When a robot cart drives its front wheels against a kerb, up to 800 N at axle height, 150 mm above the ground, pushes its front suspension rearward, and something low down has to pass that push into the battery tray. The 4 mm suspension plate is held at its top, 343 mm above the ground, and its rear face stands 58 mm ahead of the tray's upturned front edge; both faces are flat and upright, and they overlap from 105 mm above the ground, where the tray's bend ends, to 136 mm, over at least 70 mm of width. It is welded at both ends, gets wet and muddy, and 100 are needed a year.

The plate is stiff in its own plane but thin in the direction of this push, so a strut near its foot carries the load instead. Centred 120 mm above the ground, it takes 800 x 193 / 223 = 0.7 kN.

A 58 mm length of 25 x 25 x 2 S355 tube has about 177 mm2 of section, which makes 4 MPa. Strength would allow much less. The 25 mm square gives a weld all round that also resists twist between plate and tray, and it fits within the 31 mm where the two flat faces overlap.

It is sawn square at both ends and coated with the frame. The welds close both ends, so a 4 mm hole halfway along lets the hot gas out. Turned downward, it drains as well.

CAD program (build123d, mm):

```python
"""Keel link. On the cart it lies fore and aft: z runs forward from the tray's edge at z = 0, and +y points down."""

from build123d import *

UP = (0, 0, 1)
FRONT_X = 145
TUBE, TUBE_WALL, TUBE_R = 25, 2, 3
BULKHEAD_T = 4
BULKHEAD_GAP = 156
TRAY_X = (285, 885)
CUT = Mode.SUBTRACT


def outline(points, plane=Plane.XY):
    """A closed sketch; a third number rounds that corner."""
    with BuildSketch(plane) as sketch:
        with BuildLine():
            Polyline(*[p[:2] for p in points], close=True)
        make_face()
        for x, y, r in (p for p in points if len(p) == 3):
            fillet(sketch.vertices().sort_by_distance((x, y, 0))[0], r)
    return sketch.sketch


def rounds(d, z0, z1, at=((0, 0),), plane=Plane.XY, mode=Mode.ADD, taper=0):
    """Round bosses from z0 to z1 above the plane."""
    with BuildSketch(plane.offset(z0)) as sketch:
        with Locations(*at):
            Circle(d / 2)
    extrude(sketch.sketch, amount=z1 - z0, taper=taper, mode=mode)


def holes(d, z0, z1, at=((0, 0),), plane=Plane.XY):
    rounds(d, z0, z1, at, plane, CUT)


def block(x, y, z, r=0, mode=Mode.ADD):
    """A block between pairs of coordinates (one number: that wide about the middle), its upright edges rounded by r."""
    (x0, x1), (y0, y1), (z0, z1) = [v if isinstance(v, tuple) else (-v / 2, v / 2) for v in (x, y, z)]
    plan = [(*p, r) if r else p for p in ((x0, y0), (x1, y0), (x1, y1), (x0, y1))]
    extrude(outline(plan, Plane.XY.offset(z0)), amount=z1 - z0, dir=UP, mode=mode)


def box_tube(length, w=TUBE, h=TUBE, wall=TUBE_WALL, r=TUBE_R, drilled=(), through=()):
    """Along z. drilled: (diameter, z) in the +y wall; through: the same in both walls."""
    with BuildPart() as part:
        block(w, h, (0, length), r)
        block(w - 2 * wall, h - 2 * wall, (0, length), r - wall, CUT)
        for d, z in drilled:
            holes(d, -h, 0, [(0, z)], Plane.XZ)
        for d, z in through:
            holes(d, -h, h, [(0, z)], Plane.XZ)
    return part.part


VENT = 4

length = TRAY_X[0] - FRONT_X - BULKHEAD_GAP / 2 - BULKHEAD_T

result = box_tube(length, drilled=[(VENT, length / 2)])
```
